The driver of a scrubbing machine opens and shuts the water valves by pulling a handle up or pushing it down beside his seat.

Datum: the crank pin at its lowest position (valves shut).
- The crank pin rises 64 mm to open the valves. Halfway, it swings 13 mm forward.
- A second, fixed pin stands 372 mm above the datum and guides the handle.
- Both pins are shoulder screws, 10 mm diameter, with 12 mm between head and seat.
- The hand grip should be about 600 mm above the datum and point outward, away from the gearbox.
- The driver may lean on the grip with 500 N.
- Wet boots and hands, detergent.
- 40 a year.

Rod, guide and grip can be one strip: 30 × 10 mm plate, laser cut, bent once and painted. The upright reaches 612 mm above the crank pin, and the bend turns the top outward into a 140 mm grip.

The crank pin gets a 10.8 mm hole. The fixed pin gets a slot of the same width with 64 mm between end centres, equal to the crank's rise, so the slot ends also stop the valves at open and shut. The 13 mm swing only tilts the handle about 2° round the guide pin. A 10 mm thickness leaves 2 mm of play under the screw heads.

The slot is the weak section, with 30 − 10.8 = 19.2 mm of width left. Leaning on the grip's tip gives 500 × 135 / 320 mm³ = 211 MPa. That is too close to the yield of S235, so the handle is S355.

CAD program (FreeCAD, mm):

```python
"""Solution handle."""

from math import cos, radians, sin

import FreeCAD as App
import Part
from FreeCAD import Vector

PLATE = 10
RAIL = (50, 100, 5)
RAIL_TOP = 470
RAIL_Z = RAIL_TOP - RAIL[1] / 2
VALVE_X = -185
CRANK_R = 45
GUIDE_Z = 760
HANDLE_TOP = 1000
CRANK_PIN = (VALVE_X - CRANK_R * cos(radians(45)), RAIL_Z - CRANK_R * sin(radians(45)))

top, lift = HANDLE_TOP - CRANK_PIN[1], 2 * (RAIL_Z - CRANK_PIN[1])


def nearest_edge(shape, point):
    return min(shape.Edges, key=lambda e: e.CenterOfMass.distanceToPoint(point))


# Bent plate: an upright with the grip folded over at the top
profile = Part.makePolygon([
    Vector(-30 / 2, y, z)
    for y, z in [
        (0, -16),
        (PLATE, -16),
        (PLATE, top - PLATE),
        (140, top - PLATE),
        (140, top),
        (0, top),
        (0, -16),
    ]
])
handle = Part.Face(profile).extrude(Vector(30, 0, 0))
handle = handle.makeFillet(2 * PLATE, [nearest_edge(handle, Vector(0, PLATE, top - PLATE))])
handle = handle.makeFillet(3 * PLATE, [nearest_edge(handle, Vector(0, 0, top))])

# Crank pin hole and guide slot through the upright
pin_hole = Part.makeCylinder(10.8 / 2, PLATE, Vector(0, 0, 0), Vector(0, 1, 0))
r = 10.8 / 2
slot_top = GUIDE_Z - CRANK_PIN[1]
slot_bottom = slot_top - lift
slot_wire = Part.Wire([
    Part.LineSegment(Vector(r, 0, slot_bottom), Vector(r, 0, slot_top)).toShape(),
    Part.Arc(Vector(r, 0, slot_top), Vector(0, 0, slot_top + r), Vector(-r, 0, slot_top)).toShape(),
    Part.LineSegment(Vector(-r, 0, slot_top), Vector(-r, 0, slot_bottom)).toShape(),
    Part.Arc(Vector(-r, 0, slot_bottom), Vector(0, 0, slot_bottom - r), Vector(r, 0, slot_bottom)).toShape(),
])
guide_slot = Part.Face(slot_wire).extrude(Vector(0, PLATE, 0))

result = handle.cut(pin_hole).cut(guide_slot)
Part.show(result)
```
